This is the right-hand fixed rail of a forklift's two-stage mast, 200 a year; heights are from its foot, and fore-and-aft places from the middle of the roller track. A 129.5 mm roller with a 30 mm tread runs inside it from height 50 to 1,525, while a 109.5 mm roller is fixed to its inner side at height 1,947, 8.5 mm ahead of the middle, and must be removable; at full lift these two push opposite ways, 422 mm apart, with 10.5 kN at rated load and 14 kN when the lift stalls, and a chain bracket at height 785 then adds 1.1 kN m. On its outer side, 2 mm ahead of the middle, it carries lamp brackets with M6 screws at heights 1,296, 1,320, 1,641 and 1,665, and a stop button with four M5 screws, 35 x 117 mm apart, about height 1,084.

The two rollers make a couple of 14 kN x 0.422 m = 5.9 kN m, and below the chain bracket the rail sees 7.0. A rolled S355 channel, 160 mm deep with 55 mm flanges and 15 mm thick throughout, has a section modulus of 143 cm³, so the bending stress is 49 MPa. Its flanges leave a 130 mm gap, which gives the running roller 0.5 mm of play on a rolled surface that needs no machining.

It is sawn 2,010 mm long, which covers the upper roller with 8 mm to spare. The ends are broken by 0.3 mm.

The fixed roller sits on a dowel, so the web has a 25 mm reamed hole there, countersunk from outside for the screw that holds the roller's stub. Pulling the dowel outward frees it. The brackets' threads go straight into the 15 mm web, which saves nuts inside the track. These are the web's only holes: nothing else on the truck is screwed to the rail or passes through it, so a further one would be drilled for nothing.

The part in CadQuery (millimetres):

```python
"""Right upright. The origin is the truck's, on the floor: the rail's foot is at z = 90 and the middle of its roller track at x = -88; x runs forward."""

import cadquery as cq

EDGE_BREAK = 0.3  # on the cut edges that a hand meets
MAST_X, MAST_Y, MAST_Z, CHANNEL = -88, 298, (90, 2100), 15
OUTER = (160, 55)
TOP_ROLLER = (-79.5, 2037)
DOWEL = 25
LAMP_X = -86
BEACON_Z = 1705
TURN_LAMP_Z = 1360
STOP_Z = 1174
SUNK = {16: 33.6}  # ISO 10642 heads

LAMP_SCREWS = [(LAMP_X, z + y) for z in (BEACON_Z, TURN_LAMP_Z) for y in (26, 50)]
STOP_SCREWS = (35, 117)

# A rolled channel's section, its web's back at y and its flanges inboard.
depth, flange = OUTER
half = [(depth / 2, 0), (depth / 2, flange), (depth / 2 - CHANNEL, flange), (depth / 2 - CHANNEL, CHANNEL)]
upright = (
    cq.Workplane("XY", origin=(MAST_X, -MAST_Y, MAST_Z[0]))
    .polyline([*half, *((-x, y) for x, y in half[::-1])])
    .close()
    .extrude(MAST_Z[1] - MAST_Z[0])
    .faces("|Z")
    .edges()
    .chamfer(EDGE_BREAK)
)

# The mast's flank: x forward, y up, z out.
upright = (
    upright.copyWorkplane(cq.Workplane("XZ", origin=(0, -MAST_Y, 0)))
    # Reamed for the stub's dowel, and countersunk from behind for its screw.
    .pushPoints([TOP_ROLLER])
    .cskHole(DOWEL, SUNK[16], 90)
    .pushPoints(LAMP_SCREWS)
    .hole(6, CHANNEL)
    .pushPoints([(LAMP_X + x * STOP_SCREWS[0] / 2, STOP_Z + y * STOP_SCREWS[1] / 2) for x in (-1, 1) for y in (-1, 1)])
    .hole(5, CHANNEL)
)

result = upright
```
